We need the pin on which a chain idler turns, in the roller drives of a glass tempering line. The idler slides along a slot to tension the chain, and is then locked.

Positions are measured from the chain's mid-plane.

- Bracket plate: 10 thick, front face 28 behind the plane. Its slot is 13 high and lets the pin travel 60.
- Idler: 15 teeth for chain 08B, with its own ball bearing, bore 16. The hub is 12 wide, centred on the plane.
- Chain: its inner edge runs 24.6 from the pin's axis.

The motor's peak pulls the chain with 1,400 N. The chain turns by up to 127 degrees round the idler, which loads the pin with 2 x 1,400 x sin 63.5 = 2,510 N, mostly along the slot. Half of the drives reverse all day.

It must be possible to change the idler without taking the pin out. Four per line, 80 a year.

The pin hangs out from one side of a slotted plate, so it has to be clamped hard enough not to slip or tilt. A foot 50 across and 10 thick seats on the plate and laps the slot by 18.5 above and below. Before it a collar 28 across spaces the idler out to the chain's plane, and stays 10 clear of the chain. The bearing's inner ring is only about 24 across, and the full collar would rub on the seal that turns round it, so the last 1 before the idler is turned down to 22.

Behind the foot an M12 stem, 30 long, passes the plate and takes a washer and a nut. Friction at foot and washer must hold 2,510 N. At a coefficient of 0.12 that needs 2,510 / 0.24 = 10.5 kN of preload, or 125 N/mm2 in the thread. C45 bears this with a good margin, but it doesn't keep the pin from tilting.

The load acts 28 before the plate, so it tilts the pin with 2,510 x 28 = 70,300 N mm. The collar alone would have a seat beside the slot with an area of 265 mm2 and a section modulus of 715 mm3. To stay shut all over, it would need 70,300 x 265 / 715 = 26 kN, or 309 N/mm2 in the thread, and plain C45 yields at about that. Hence the foot, which lies well behind the chain and has room, as the plate reaches 30 above the slot's middle. Its seat has 1,320 mm2 and 7,290 mm3, and stays shut from 70,300 x 1,320 / 7,290 = 12.7 kN. Tightened to 15 kN, the thread bears 178 N/mm2.

The nut alone laps the slot by only 1.8 above and below, and would press the mild steel plate with 15,000 / 25 = 600 N/mm2. So a hardened washer 35 across and 5 thick goes under it, and laps the slot by 11. Plate, washer and nut take 25.8 of the stem's 30.

The journal is 16. At its root the load gives 2,510 x 6.1 / 402 = 38 N/mm2. A circlip in a groove holds the idler, with 0.3 of end play, and comes off from the front. The groove lies beyond the load, so it weakens nothing.

All of it is round, so it is turned from bar, then blackened against rust. But nothing on a round pin holds it while the nut is turned, so it also has a hexagon socket in its front end, 8 across flats and 6 deep.

The part in build123d (millimetres):

```python
"""Idler pin."""

import math
from build123d import *

MOTOR_FACE, BRACKET_T = 38, 10  # flange face behind the chain's plane


def corner_arc(before, corner, after):
    """Start, middle and end of the arc at a corner (u, v, radius); a sharp corner gives its point three times."""
    point, radius = Vector(corner[:2]), corner[2] if len(corner) > 2 else 0
    if not radius:
        return point, point, point
    back, on = (Vector(before[:2]) - point).normalized(), (Vector(after[:2]) - point).normalized()
    half = math.acos(back.dot(on)) / 2
    reach = radius / math.tan(half)
    return point + back * reach, point + (back + on).normalized() * (radius / math.sin(half) - radius), point + on * reach


def outline(corners, plane=Plane.XY):
    """A closed sketch through corners (u, v) or (u, v, radius)."""
    arcs = [corner_arc(corners[k - 1], c, corners[(k + 1) % len(corners)]) for k, c in enumerate(corners)]
    with BuildSketch(plane) as sketch:
        with BuildLine():
            for arc, following in zip(arcs, arcs[1:] + arcs[:1]):
                if arc[0] != arc[2]:
                    ThreePointArc(*arc)
                Line(arc[2], following[0])
        make_face()
    return sketch.sketch


def turn(profile, mode=Mode.ADD):
    """A profile of (r, z), revolved about z."""
    revolve(outline(profile, Plane.XZ), Axis.Z, mode=mode)


face = BRACKET_T - MOTOR_FACE
with BuildPart() as piece:
    turn([(0, face - 30), (6, face - 30), (6, face), (25, face), (25, face + 10), (14, face + 10), (14, -7.1), (11, -7.1), (11, -6.1),
          (8, -6.1), (8, 6.1), (7.6, 6.1), (7.6, 7.2), (8, 7.2), (8, 10), (7, 11), (0, 11)])
    with BuildSketch(Plane.XY.offset(11)):
        RegularPolygon(4, 6, major_radius=False)
    extrude(amount=-6, mode=Mode.SUBTRACT)  # a key in this socket holds the pin while its nut is turned

result = piece.part
```
